Beside the forearm slide of an arm exoskeleton runs a linear position sensor, a 9.5 mm cylinder of 28 g whose lower end needs holding parallel to the slide, 28 mm from its axis, against a few newtons of drag. Its upper part is held by another bracket, 64 mm higher on the slide's guide. The only support is the lower end of the slide's guide, a 15.95 mm tube with a 10 mm bore and a 2.5 mm pin hole 4 mm above its end, on the side away from the sensor. In line between the two, 18 mm from the slide's axis, a 4 mm rod comes down to 7 mm above the guide's end when the slide is shut, and a 7 mm clip on it to 8.4 mm. The cradle begins 18 mm above that end; two holders a year.

The clip sets the height: 8 mm leaves it 0.4 mm when the slide is shut. The rod's last millimetre does dip into the part, so a 4.5 mm hole lets it in without touching.

In plan the holder is a tapered arm with 3 mm of wall round a 16 mm bore and round the sensor's 9.55 mm bore. The bore is chamfered at the top, where it is pushed up over the guide. Glue holds it there, and a pin through the hub sets its angle, since a few degrees of error would carry the sensor out of line with the slide.

An M2 thread in the outer end takes a set screw onto the sensor, which can thus be changed without disturbing the glued joint.

The load is trivial, so 6061-T6 is chosen for bores that stay true. All the upright bores are milled in one setting, which keeps them parallel.

CAD program (CadQuery, mm):

```python
"""Sensor holder."""

import math
import cadquery as cq

BOND = 0.05
LEAD_IN = 0.3
CLEAR = {2: 2.4, 2.5: 2.9, 3: 3.4, 4: 4.5}  # ISO 273
PIN = 2.5
PIN_SPREAD = 0.05
PIN_HOLE = PIN + PIN_SPREAD
GUIDE_D = 16
HOLDER_T = 8
HOLDER_WALL = 3
STAY_AT = 18
LINEAR_AT = 28
LINEAR_D = 9.5


def polar(radius, angle):
    return radius * math.cos(math.radians(angle)), radius * math.sin(math.radians(angle))


def outrigger(hub, end, thickness):
    """A tapered arm from the slide's axis out to the linear sensor's."""
    lean = math.degrees(math.asin((hub - end) / LINEAR_AT))
    near_x, near_y = polar(hub, -lean)
    far_x, far_y = polar(end, -lean)
    far_y -= LINEAR_AT
    return (
        cq.Workplane("XY")
        .moveTo(near_x, near_y)
        .threePointArc((0, hub), (-near_x, near_y))
        .lineTo(-far_x, far_y)
        .threePointArc((0, -LINEAR_AT - end), (far_x, far_y))
        .close()
        .extrude(thickness)
    )


HOLDER_SCREW = (0, -LINEAR_AT - LINEAR_D / 2 - HOLDER_WALL, HOLDER_T / 2)


def sensor_holder(bore):
    part = outrigger(bore / 2 + HOLDER_WALL, LINEAR_D / 2 + HOLDER_WALL, HOLDER_T)
    for y, diameter in ((0, bore), (STAY_AT, CLEAR[4]), (LINEAR_AT, LINEAR_D + BOND)):
        part = (
            part.faces(">Z")
            .workplane(origin=(0, -y, HOLDER_T))
            .cskHole(diameter, diameter + 2 * LEAD_IN, 90)
        )
    screw = cq.Workplane("XZ", origin=HOLDER_SCREW).circle(2 / 2).extrude(-(HOLDER_WALL + 1))
    pin = cq.Workplane("XZ", origin=(0, 0, HOLDER_T / 2)).circle(PIN_HOLE / 2).extrude(-bore)
    return part.cut(screw).cut(pin)


result = sensor_holder(GUIDE_D)
```
